- Houses the release valve of a vacuum lifter, and carries a handle and a pendant on its front.
- Datum: midway between the lower two fixing screws, on the face of the plate that the box is screwed to; z up, depth outward.
- Four M5 screws: 12 mm to each side, at z = 0 and 178.
- The valve is 62 mm wide, 56 high and 27 deep, and shares the lower screws. Its underside is at z = −16, with three ports for 8 mm hoses, 17 mm out: one in the middle and one 20 mm to each side.
- The pendant is 36 mm wide. Its two M4 screws are at z = −21 and 174, 19 mm out.
- The handle is a 20 mm tube, welded on upright beside the pendant, and pushed with up to 150 N.
- Hoses come in from below, through snap-in grommets for a 12 mm hole and a 3 mm wall.
- A removable lid gives access.
- 80 a year.

The front wall sets the depth. The pendant covers it from 1 to 37 mm out and the handle's tube takes 40 to 60 mm, so the box is 60 mm deep.

It is a tray, laser-cut and folded from 3 mm S235. That wall suits the grommets, and is thick enough to weld a handle to. The open side faces outward, where every screw can be reached; the lid's screws go through the end walls, 12 mm below the rim.

The tray is 85 mm wide, which leaves room beside the 62 mm valve. It runs from z = −41 to 189: the lower end gives the hoses 22 mm between wall and valve, and both pendant screws fall within the front wall. Three 12.2 mm holes in the bottom stand straight under the ports.

The corners stay open at the bends. The box is tumbled, and coated after the handle is on.

The part in FreeCAD (millimetres):

```python
"""Left box. y is the height and z the depth outward; the brief's datum is at (0, 226, 0)."""

import FreeCAD as App
import Part
from FreeCAD import Vector

UP = Vector(0, 0, 1)
LEFT = Vector(-1, 0, 0)
BACK, FRONT = Vector(0, 1, 0), Vector(0, -1, 0)

TANK_L = 300
EAR_T = 5
BOX_X, BOX_Y = TANK_L / 2 + EAR_T, -72.5
BOX_W, BOX_D, BOX_T = 60, 85, 3
BOX_Z = (185, 415)
BOX_SCREWS = [(BOX_Y + y, z) for z in (226, 404) for y in (-12, 12)]
BOX_HOSES = (-20, 0, 20)  # each has a grommet
BOX_HOSE_W = 17
GROMMET_HOLE = 12
LID_SCREW = 12
PENDANT_X = -174
PENDANT_SCREWS = (205, 400)


def clear(at, along, d, depth):
    """A clearance hole's cylinder."""
    return Part.makeCylinder(d / 2, depth, Vector(*at), along)


def rounded(width, length, height, radius):
    """A block centred on the z axis, with its two lower edges along y rounded."""
    block = Part.makeBox(width, length, height, Vector(-width / 2, -length / 2, 0))
    edges = [e for e in block.Edges if e.CenterOfMass.z < 0.001 and abs(e.CenterOfMass.x) > 0.001]
    return block.makeFillet(radius, edges)


def strip(width, length, thickness, radius):
    """Sheet bent to a channel along y, from its outer width and the inner radius."""
    outer = rounded(width, length, BOX_W, radius + thickness)
    inner = rounded(width - 2 * thickness, length, BOX_W - thickness, radius)
    return outer.cut(inner.translated(Vector(0, 0, thickness)))


def between(x0, x1, y0, y1):
    """A wall by its edges, from above the bends to the rim."""
    return Part.makeBox(x1 - x0, y1 - y0, BOX_W - BOX_EDGE, Vector(x0, y0, BOX_EDGE))


BOX_EDGE = 2 * BOX_T + 1  # from a box's corner to where its bends start


def box_holes():
    """The box's floor lies on the plate that it is screwed to, y is the height, and its front wall is on +x."""
    low, high = BOX_Z
    holes = [clear((BOX_Y - y, z, 0), UP, 5.5, BOX_T) for y, z in BOX_SCREWS]
    holes += [clear((0, low, BOX_W - LID_SCREW), BACK, 4, BOX_T), clear((0, high, BOX_W - LID_SCREW), FRONT, 4, BOX_T)]
    holes += [clear((x, low, BOX_HOSE_W), BACK, GROMMET_HOLE + 0.2, BOX_T) for x in BOX_HOSES]
    holes += [clear((BOX_D / 2, z, -PENDANT_X - BOX_X), LEFT, 4.5, BOX_T) for z in PENDANT_SCREWS]
    return holes


low, high = BOX_Z
centre = Vector(0, (low + high) / 2, 0)

across = strip(BOX_D, high - low - 2 * BOX_EDGE, BOX_T, BOX_T).translated(centre)
along = strip(high - low, BOX_D - 2 * BOX_EDGE, BOX_T, BOX_T)
along = along.rotated(Vector(0, 0, 0), UP, 90).translated(centre)

# above the bends the walls close the corners
walls = [between(x, x + BOX_T, low, high) for x in (-BOX_D / 2, BOX_D / 2 - BOX_T)]
walls += [between(BOX_T + 0.5 - BOX_D / 2, BOX_D / 2 - BOX_T - 0.5, y, y + BOX_T) for y in (low, high - BOX_T)]

tray = across.fuse([along] + walls).removeSplitter()
tray = tray.cut(box_holes())

result = tray
Part.show(result)
```
